- Holds a small grooved roller at its height above a steel block, while the roller spins freely.
- Datum: the block's face.
- Bearing: a 608, whose inner ring (8 mm bore, 12.5 mm outside) must sit 4.5 mm above the face. Its outer ring begins at 13.1 mm and turns.
- Roller: its underside turns 3 mm above the face and has a 19.5 mm opening.
- An M8 screw passes through and clamps the stack with about 10 kN.
- At 12 of the 26 places the face is split by a slot 12 mm wide. A clamp slide lies in it, 0.5 mm below the face, and must be drawn up by the same screw.
- Side load 300 N; wire dust and oil.
- 3,120 a year.

Two diameters solve this. The upper one may touch only the bearing's inner ring, so it is 12 mm across. The lower one must bridge the 12 mm slot, so that the screw pulls the slide up against the block. At 18 mm it rests on 3 mm of face at either side.

The wide part is 4 mm high. Its top stands in the roller's opening, with 0.75 mm all round and 0.5 mm under the bearing's outer ring. The narrow part adds 0.5 mm and reaches the inner ring. The bore of 8.2 mm passes the screw.

Under 10 kN the narrow end presses on the ring with 10,000 / 60 = 166 N/mm², which is little for the steel chosen below. At 3,120 a year the part should come off the lathe complete. It does: every step faces the same way, so it is turned from bar in one chucking and then blackened.

The slot decides the wide part's height and the steel. Each half of the bearing's ring presses with 5 kN, on average 2.75 mm inside the slot's edge. That bends the spacer with 13,750 N·mm. A wide part that ended below the roller, 2.5 mm high, would have a section modulus of 16.4 mm³ and see 840 N/mm², where C45 bar yields at about 400. At 4 mm the section modulus is 25.7 mm³ and the stress about 535 N/mm². That is still too much for C45, so the steel is 42CrMo4, bought quenched and tempered, which yields at 750 N/mm².

CAD program (CadQuery, mm):

```python
"""Roller spacer, 42CrMo4 quenched and tempered. z = 0 is the middle of the roller's width, 8 mm above the block's face."""

import cadquery as cq

BANK_FACE = -8

spacer = (
    cq.Workplane("XZ")
    .polyline([(4.1, BANK_FACE), (9, BANK_FACE), (9, -4), (6, -4), (6, -3.5), (4.1, -3.5)])  # the wide part bridges the slot
    .close()
    .revolve(360, (0, 0, 0), (0, 1, 0))
)

result = spacer
```
